- One of a left and right pair that holds a servo behind the boom of a wearable robot arm. This is the left one.
- Datum: the servo's output axis at its horn face; x forward, y left, z up.
- Boom: flank at y = 30, from x = 10 forward, with its underside at z = -25. Screws of 3 mm enter it at (x, z) = (25, 0), (25, -15) and (67, 0).
- Servo: flank at y = 16.75, from x = -2.6 to -46.6 and z = 13.75 to -44.75. M2.5 threads at x = -35.6, z = -7 and -39.
- A plug, 9.5 mm high and 3.8 mm wide, enters this flank at x = -41.1, z = -17.
- The servo must line up with a shaft in the boom before it is fixed.
- Stall torque 10.6 N m, or 316 N up or down on each flank. The case reaches 55 °C.
- Two a year.

The boom's flank lies 13.25 mm further out than the servo's, so the plate has to step inward. Along the boom it is 10 mm thick, and its three screws are countersunk. A solid block fills the step beside the front of the servo. Behind it a 4 mm tab lies on the servo's flank.

The shaft decides where the servo sits. The tab's holes are therefore 3.3 mm for M2.5 screws, which lets the servo move 0.4 mm each way until they are tightened. A notch, 10 mm long and 13 mm high, in the tab's rear edge leaves room for the plug.

A case at 55 °C is too close to PLA's softening point, so I use PETG. The plate is printed standing on its top edge. The step is then a change in the outline of every layer, and needs no support. The notch does need one: its lower edge is printed as a ledge that hangs out 10 mm with a free end. A small support, 13 mm high, stands in the notch and is broken out afterwards.

The model, in CadQuery:

```python
"""Inner side plate. The origin lies on the servo's axis, 246 mm forward of the brief's datum; x, y and z point the same ways."""

import cadquery as cq

SERVO_W = 33.5
SERVO_H = 44
HORN_PROUD = 2.6
SIDE_HOLES, SIDE_HOLE_BACK = (7, 39), 11
SOCKET_AT = 17
SERVO_BACK = HORN_PROUD + SERVO_H
M3_CLEAR = 3.4
SINK_D = 6
BOOM_W = 60
LIFT_HORN_X = -246
SIDE_T, SIDE_TOP, SIDE_FOOT, SIDE_FRONT, SIDE_STEP, SIDE_BEVEL = 10, 9, -43, -169, -261, 17
TAB_T, TAB_NOTCH = 4, (10, 13)
TAB_HOLE = 3.3
SIDE_SCREWS = [(-221, 0), (-221, -15), (-179, 0)]


def layer(y):
    """The sketch plane (x, z) at y; a negative extrusion runs towards +y."""
    return cq.Workplane("XZ", origin=(0, y, 0))


def facing(y):
    """The plane (z, x) at y for the mouths of holes; its normal points out of the work, along +y."""
    return cq.Workplane("ZX", origin=(0, y, 0))


back = LIFT_HORN_X - SERVO_BACK

plate = (
    layer(BOOM_W / 2)
    .polyline([
        (SIDE_STEP, SIDE_TOP),
        (SIDE_STEP, SIDE_FOOT),
        (SIDE_FRONT - SIDE_BEVEL, SIDE_FOOT),
        (SIDE_FRONT, SIDE_FOOT + SIDE_BEVEL),
        (SIDE_FRONT, SIDE_TOP),
    ])
    .close()
    .extrude(-SIDE_T)
    .edges("|Y")
    .filter(lambda e: e.Center().x > SIDE_STEP + 1)
    .fillet(5)
)

step = (
    layer(SERVO_W / 2)
    .moveTo(SIDE_STEP, SIDE_FOOT)
    .rect(LIFT_HORN_X - HORN_PROUD - SIDE_STEP, SIDE_TOP - SIDE_FOOT, centered=False)
    .extrude(-(BOOM_W - SERVO_W) / 2)
)

tab = (
    layer(SERVO_W / 2)
    .moveTo(back, SIDE_FOOT)
    .rect(SIDE_STEP - back, SIDE_TOP - SIDE_FOOT, centered=False)
    .extrude(-TAB_T)
    .moveTo(back, -SOCKET_AT - 0.5)
    .rect(*TAB_NOTCH, centered=(False, True))
    .cutBlind(-TAB_T)  # clears the servo's socket
    .edges("|Y")
    .filter(lambda e: e.Center().x < SIDE_STEP - 1)
    .fillet(1.5)
)

result = (
    plate.union(step)
    .union(tab)
    .copyWorkplane(facing(BOOM_W / 2 + SIDE_T))
    .pushPoints([(z, x) for x, z in SIDE_SCREWS])
    .cskHole(M3_CLEAR, SINK_D, 90, depth=SIDE_T)
    .copyWorkplane(facing(SERVO_W / 2 + TAB_T))
    .pushPoints([(-z, back + SIDE_HOLE_BACK) for z in SIDE_HOLES])
    .hole(TAB_HOLE, TAB_T)
)
```
